Under a robot's base lies a shallow recess. A cover in it keeps dust out and carries a small circuit board on its inner side. Positions are x/y in mm from the shoulder axis, x to the rear; heights are from the table.

- Recess: x from -70 to 140, y from -64 to 64, its ceiling at 6. The ceiling is only a ledge along each long side, from y ±53.5 outward; between the ledges the base is open above. End covers at x -70 and 140 close the base down to 4.
- M4 threads in that ceiling: x -55, 65 and 125, each at y ±58.
- Nothing may touch the table, screw heads included.
- Board: 48 x 36, centred on 88/0, with M3 fixing holes 40 x 28 apart. It needs a few millimetres of air under it.
- A motor hangs over the axis, 80 square, down to 12 above the table.
- Load: the board only.
- Dry, indoors; 1,000 a year.

Height decides this part. The recess is 6 mm deep, and an M4 pan head takes 3.1 mm of it. With 2 mm sheet the heads stay 0.9 mm off the table; with 3 mm sheet they would touch it. The cover lies against the ceiling of the recess, from 4 to 6 mm above the table, which leaves 6 mm to the motor.

It is a laser-cut plate of DC01 steel, 209 x 127 mm, 0.5 mm clear of the recess on every side, with R2 corners. Six 4.5 mm holes take the screws.

At its two ends the cover has no ledge to lie on, and the bare sheet would leave a slot of 0.5 x 107 mm open to dust at each. A strip of self-adhesive foam, 10 x 3 mm and 107 mm long, therefore lies on the inner side along each end, between the ledges. It stands 1.5 mm past the edge, so that the base's end cover squeezes it by 1 mm and the slot is shut. The end covers are screwed on after this one, so that they press on the foam and don't scrape it off.

Four 4.2 mm holes, 40 x 28 mm apart round 88/0, take standoffs that are clinched into the sheet. They hold the board clear of the steel and need no screw heads underneath. M3 pan heads, 2.4 mm high, would still clear the table by 1.6 mm, but the standoffs stay in the sheet and the board is screwed down from one side.

CAD program (FreeCAD, mm):

```python
"""Bottom cover. x and y are the brief's; z = 0 is the cover's underside, 4 mm above the table. The foam strips along its ends aren't drawn."""

import FreeCAD as App
import Part
from FreeCAD import Vector

CLEAR = {3: 3.4, 4: 4.5, 5: 5.5, 6: 6.6}
SHEET = 2
BASE_FRONT = -70
BASE_REAR = 140
REBATE_HALF = 64
COVER_GAP = 0.5
BOTTOM_SCREWS = [(x, y) for x in (-55, 65, 125) for y in (-58, 58)]
BOARD_HOLES = (40, 28)
STANDOFF_D = 4.2
BATTERY_BOARD_X = 88


def corners_of(width, height):
    return [(a * width / 2, b * height / 2) for a in (-1, 1) for b in (-1, 1)]


BATTERY_STANDOFFS = [(BATTERY_BOARD_X + x, y) for x, y in corners_of(*BOARD_HOLES)]

cover = Part.makeBox(
    BASE_REAR - BASE_FRONT - 2 * COVER_GAP,
    2 * (REBATE_HALF - COVER_GAP),
    SHEET,
    Vector(BASE_FRONT + COVER_GAP, -(REBATE_HALF - COVER_GAP), 0),
)
upright = [e for e in cover.Edges if e.BoundBox.ZLength > SHEET / 2]
cover = cover.makeFillet(2, upright)

holes = [Part.makeCylinder(CLEAR[4] / 2, SHEET + 2, Vector(x, y, -1)) for x, y in BOTTOM_SCREWS]
holes += [Part.makeCylinder(STANDOFF_D / 2, SHEET + 2, Vector(x, y, -1)) for x, y in BATTERY_STANDOFFS]
cover = cover.cut(holes)

result = cover
Part.show(result)
```
